The last plate of a rope-steered spray arm carries the lance and takes the ends of three ropes. The datum is its axis, with the lance pointing down.

The last spring presses on it from above. It is 34.8 mm outside with 1.8 mm wire, and is potted in epoxy. Three 0.8 mm ropes end at 30 mm radius, at 60°, 180° and 300°. Each pulls up with at most 48 N through a crimped sleeve, 3.2 mm across, under the plate. The lance's fitting has a 10 mm round body that passes up through the middle, and a 13 mm collar that stops against the lower face. It is bonded in and must stay square. Held level, lance and water load the bond with 0.11 N m.

This is the far end of the arm, so every gram costs pull at the winches. It is always wet. Make five a year.

Weight counts most here, so the disc is only as wide as its ropes ask: 70 mm, with about 4 mm left outside the holes. It is PLA, 5 mm thick and printed flat.

The centre bore is 10.3 mm, which gives the 10 mm fitting 0.15 mm all round for epoxy. The collar seats on the flat lower face and squares the lance. If the collar's 13 mm edge took the whole 0.11 N m alone, the force would be about 17 N at 6.5 mm radius.

The lower face is also left flat round the three rope holes. Each sleeve bears on 6 mm², which makes 8 MPa at 48 N. On top, the holes have 0.5 mm chamfers for the rope to enter. They are drilled to 1.6 mm after printing. A ring seat 1.2 mm deep on the upper face centres the spring and holds its epoxy.

The model, in build123d:

```python
"""Tip disc."""

import math
from build123d import *

CLEAR_M2_5 = 2.9
WINCHES = 6
DISC_T = 5
LOWER_DISC_D = 70
DISC_EDGE = 0.4
TENDON_HOLE = 1.6
TENDON_MOUTH = 0.5
UPPER_TENDON_R, LOWER_TENDON_R = 36, 30
TENDONS = [((UPPER_TENDON_R, LOWER_TENDON_R)[k % 2], k * 360 / WINCHES) for k in range(WINCHES)]  # radius, angle
LOWER_COIL = (33, 1.8, 7.5)
SEAT_DEPTH = 1.2
SEAT_PLAY = 0.2
BARB_HUB_D = 10
UP = (Align.CENTER, Align.CENTER, Align.MIN)


def polar(radius, angle):
    return radius * math.cos(math.radians(angle)), radius * math.sin(math.radians(angle))


diameter = LOWER_DISC_D
bore = BARB_HUB_D + 0.3
tendons = TENDONS[1::2]
above = LOWER_COIL
below = None
screws = ()
anchored = TENDONS[1::2]
mouth = DISC_EDGE

with BuildPart() as part:
    Cylinder(diameter / 2, DISC_T, align=UP)
    chamfer(part.edges().filter_by(GeomType.CIRCLE), DISC_EDGE)
    Hole(bore / 2)
    chamfer(part.edges().filter_by(GeomType.CIRCLE).group_by(SortBy.RADIUS)[0], mouth)
    for coil, z in ((above, DISC_T - SEAT_DEPTH), (below, 0)):
        if coil:
            with BuildSketch(Plane.XY.offset(z)):
                Circle((coil[0] + coil[1]) / 2 + SEAT_PLAY)
                Circle((coil[0] - coil[1]) / 2 - SEAT_PLAY, mode=Mode.SUBTRACT)
            extrude(amount=SEAT_DEPTH, mode=Mode.SUBTRACT)
    with Locations(*[Pos(*polar(*t), DISC_T) for t in tendons], *[Pos(*polar(*t)) * Rot(180, 0, 0) for t in tendons if t not in anchored]):
        CounterSinkHole(TENDON_HOLE / 2, TENDON_HOLE / 2 + TENDON_MOUTH, counter_sink_angle=90)
    for screw in screws:
        with Locations(polar(*screw)):
            Hole(CLEAR_M2_5 / 2)

result = part.part
```
